This part joins and seals the removable ABS tail of an underwater boat to its hull. Distances run forward from the hull's rim.
- Inside the hull, a fixed ring has an M72 x 2 female thread from 6.5 to 18 mm. Its rear face, at 6.5 mm, is the stop.
- Between rim and ring the bore is smooth, 76.1 mm across, with a 2 mm lead-in.
- Seal: one 72 x 2 mm O-ring, for 3 m depth, opened daily.
- The tail has a socket, 76 mm across and 7 mm deep, and is bonded on. Its rim stays 0.2 mm off the hull's.
- A sliding tray's shoulders end at 19.1 mm and must be held within 1 mm. Its narrower end, with corners at radius 31.5 mm, passes through.
- Hands apply 3 N m. Quantity: 3,000 a year.

The seal decides the process. A moulded O-ring groove would have flash across it, so I mould a plain ABS blank and turn thread, land and groove in one chucking, which also keeps them concentric.

The groove's floor is 73 mm across. In the 76.1 mm bore that leaves 1.57 mm for a 2 mm cord, a squeeze of about a fifth. The land beside it is 75.5 mm, 0.3 mm clear of the bore.

A shoulder stops on the ring's rear face, so hand torque can't change the squeeze. Ahead of it come a relief and 9 mm of M72 x 2. The front end lies at 18.5 mm and holds the tray with 0.6 mm of play.

The bore is 65 mm, which passes the tray and leaves 2.1 mm of wall under the relief. It opens out behind the thread, so the wall under the groove stays near 2 mm. The rear lap, 75.8 mm across, fills the tail's socket with 0.1 mm for cement.

CAD program (OpenSCAD, mm):

```openscad
// Tail spigot. The tail's male thread and the O-ring's groove; its front is at y = 0 and y runs aft, so the hull's rim is at y = 18.5. With stock, its moulded blank.

$fn = 180;

DRAFT = 0.5;  // degrees, unless told; this part's faces are given 0.6
BOND = 0.1;  // cement line
JOINT_Y = 168;  // the hull's rim, from the boat's nose; RING_Y and SPIGOT_Y count from there too
TAIL_GAP = 0.2;  // keeps the tail's rim, and its cement, off the hull
THREAD_D = 72;
RING_Y = 145.5;
RING_L = 16;
SPIGOT_Y = 149.5;
SPIGOT_BORE_R = 32.5;
SPIGOT_THREAD_L = 9;
SPIGOT_RELIEF_R = 34.6;
LAND_R = 37.75;
LAND_Y = RING_Y + RING_L - SPIGOT_Y;  // the shoulder, from the spigot's front
LAND_RAMP = 0.4;  // the ramp leads up to the lap
GROOVE_Y = 13.8;
GROOVE_W = 2.7;
GROOVE_D = 73;
LAP_L = 7;
LAP_R = 38;

function lean(length, angle = DRAFT) = length * tan(angle);

stock = 0;

rim = JOINT_Y - SPIGOT_Y;
end = rim + TAIL_GAP + LAP_L;
crest = THREAD_D / 2;
floor = GROOVE_D / 2;

inner = [
    [LAP_R - BOND, rim],
    [LAP_R - BOND - lean(LAP_L, 0.6), end - 0.4],
    [LAP_R - 0.45, end],
    [LAP_R - 3, end],
    [floor - 2, GROOVE_Y + 0.7],
    [SPIGOT_BORE_R, GROOVE_Y - 1.3],
    [SPIGOT_BORE_R + lean(GROOVE_Y, 0.6), 0]
];

outer = stock > 0
    ? [
        [crest + stock, 0],
        [crest + stock + lean(LAND_Y, 0.6), LAND_Y - stock],
        [LAND_R + stock, LAND_Y - stock],
        [LAP_R + stock, rim]
    ]
    : [
        [crest - 1.3, 0],
        [crest, 1.3],
        [crest, SPIGOT_THREAD_L],
        [SPIGOT_RELIEF_R, SPIGOT_THREAD_L],
        [SPIGOT_RELIEF_R, LAND_Y],
        [LAND_R - 0.4, LAND_Y],
        [LAND_R, LAND_Y + 0.7],
        [LAND_R, GROOVE_Y],
        [floor, GROOVE_Y],
        [floor, GROOVE_Y + GROOVE_W],
        [LAND_R, GROOVE_Y + GROOVE_W],
        [LAND_R, rim - LAND_RAMP]
    ];

module spigot() {
    rotate([-90, 0, 0])
        rotate_extrude()
            polygon(concat(outer, inner));
}

spigot();
```
